- The outer shell of one pump stage; six stand on each other, 122 mm apart.
- Datum: the plane of its foot. There it stands on the shoulder of the part below, round a 237 mm lap that rises up to 7.5 mm inside it. It offers the same shoulder and lap at +122 mm to the next.
- At the top, a flat face at +156 mm carries a floating wear ring, 128 mm outside. A sheet cap, 140 mm inside, holds the ring; its rim is rolled in between +145 and +147 mm.
- The next impeller's eye, 110 mm outside, passes through.
- Guide vanes are welded under the roof, and a dish, 234 mm outside, to the wall.
- Tie straps run past outside, at 124 mm radius.
- Pressure outside up to 12 bar above that inside. Chlorinated water to 80 °C.
- 9,000 a year.

With 9,000 a year, a round shell with a closed-in top is a job for drawing tools. I use 316 sheet, which welds to the vanes and the dish. It is drawn in three stages and pierced; only the fits are turned.

The sheet is 3 mm thick. At 12 bar from outside, hoop compression is 1.2 × 120 / 3 = 48 MPa. The laps settle the thickness: each joint shares the wall between two parts, which leaves about 1.5 mm for each. In 2 mm sheet they would be under 1 mm.

The shell is 240 mm outside, 4 mm clear of the straps. The roof rises 8 mm from the wall to the neck, and its outer corner has a 9 mm radius, which begins just above the lap's shoulder.

The neck is drawn 0.3 mm oversize in radius, and its upper 12 mm are turned to 140 mm for the cap, with a groove 0.7 mm deep for the rolled rim. The 113 mm hole clears the eye by 1.5 mm all round.

CAD program (OpenSCAD, mm):

```openscad
// Chamber.

$fn = 360;

STAGE = 122;
STACK_R = 121;
CHAMBER_R = 120;
CHAMBER_T = 3;
CHAMBER_KNEE = STAGE + 8;
CHAMBER_ROOF = STAGE + 16;
LAP_R = 118.5;
LAP_H = 7.5;
LAP_PLAY = 0.05;
LAP_EDGE = 0.3;
NECK_R = 70;
NECK_Z = 34;
NECK_BORE_R = 56.5;
NECK_SEAT = 12;
NECK_SKIM = 0.3;
NECK_GROOVE = [69.3, 23, 25];  // floor radius, low, high
ARC_STEPS = 24;
eps = 0.01;

function xy(p) = [p[0], p[1]];
function unit(v) = v / norm(v);
function reversed(list) = [for (i = [len(list) - 1 : -1 : 0]) list[i]];

// The line that runs this far to the left of another. Points are [x, y, corner radius].
function beside(line, gap) =
    let (last = len(line) - 1,
         ways = [for (i = [0 : last - 1]) unit(xy(line[i + 1]) - xy(line[i]))])
    [for (i = [0 : last])
        let (before = ways[max(i - 1, 0)],
             after = ways[min(i, last - 1)],
             mitre = (before + after) * gap / (1 + before * after),
             r = line[i][2])
        [line[i][0] - mitre[1], line[i][1] + mitre[0],
         r > 0 ? r - gap * sign(cross(before, after)) : 0]];

// The points of one corner: the spot itself, or its arc.
function corner(spot, previous, next, r) =
    r == 0 ? [spot] :
    let (back = unit(previous - spot),
         ahead = unit(next - spot),
         half = acos(back * ahead) / 2,
         centre = spot + unit(back + ahead) * r / sin(half),
         from = spot + back * r / tan(half) - centre,
         start = atan2(from[1], from[0]),
         sweep = (180 - 2 * half) * sign(cross(-back, ahead)))
    [for (i = [0 : ARC_STEPS])
        centre + r * [cos(start + sweep * i / ARC_STEPS), sin(start + sweep * i / ARC_STEPS)]];

// A closed line with its corners rounded.
function rounded(points) =
    let (n = len(points))
    [for (k = [0 : n - 1])
        each corner(xy(points[k]), xy(points[(k + n - 1) % n]), xy(points[(k + 1) % n]), points[k][2])];

// The modules below draw half sections: x is the radius, y the height.

module ring(inner, outer, height, z = 0) {
    translate([inner, z]) square([outer - inner, height]);
}

// The room of a groove in a wall of this radius.
module groove_in(wall, groove) {
    ring(groove[0], wall + 0.5, groove[2] - groove[1], groove[1]);
}

// A round shell whose sheet lies left of the line.
module pressed(line, thickness) {
    polygon(rounded(concat(line, reversed(beside(line, thickness)))));
}

// The outside of a chamber as it is drawn.
neck = NECK_R + NECK_SKIM;
top = STAGE + NECK_Z;
chamber_line = [
    [CHAMBER_R, 0, 0],
    [CHAMBER_R, CHAMBER_KNEE, 3 * CHAMBER_T],
    [neck, CHAMBER_ROOF, 2 * CHAMBER_T],
    [neck, top, 2 * CHAMBER_T],
    [NECK_BORE_R, top, 0]
];

lap = LAP_R + LAP_PLAY;

rotate_extrude()
difference() {
    pressed(chamber_line, CHAMBER_T);
    polygon([[0, -eps], [lap + LAP_EDGE, -eps], [lap + LAP_EDGE, 0],
             [lap, LAP_EDGE], [lap, LAP_H], [0, LAP_H]]);
    ring(LAP_R, STACK_R, NECK_Z, STAGE);
    ring(NECK_R, NECK_R + 2, NECK_SEAT + eps, STAGE + NECK_Z - NECK_SEAT);
    translate([0, STAGE]) groove_in(NECK_R, NECK_GROOVE);
}
```
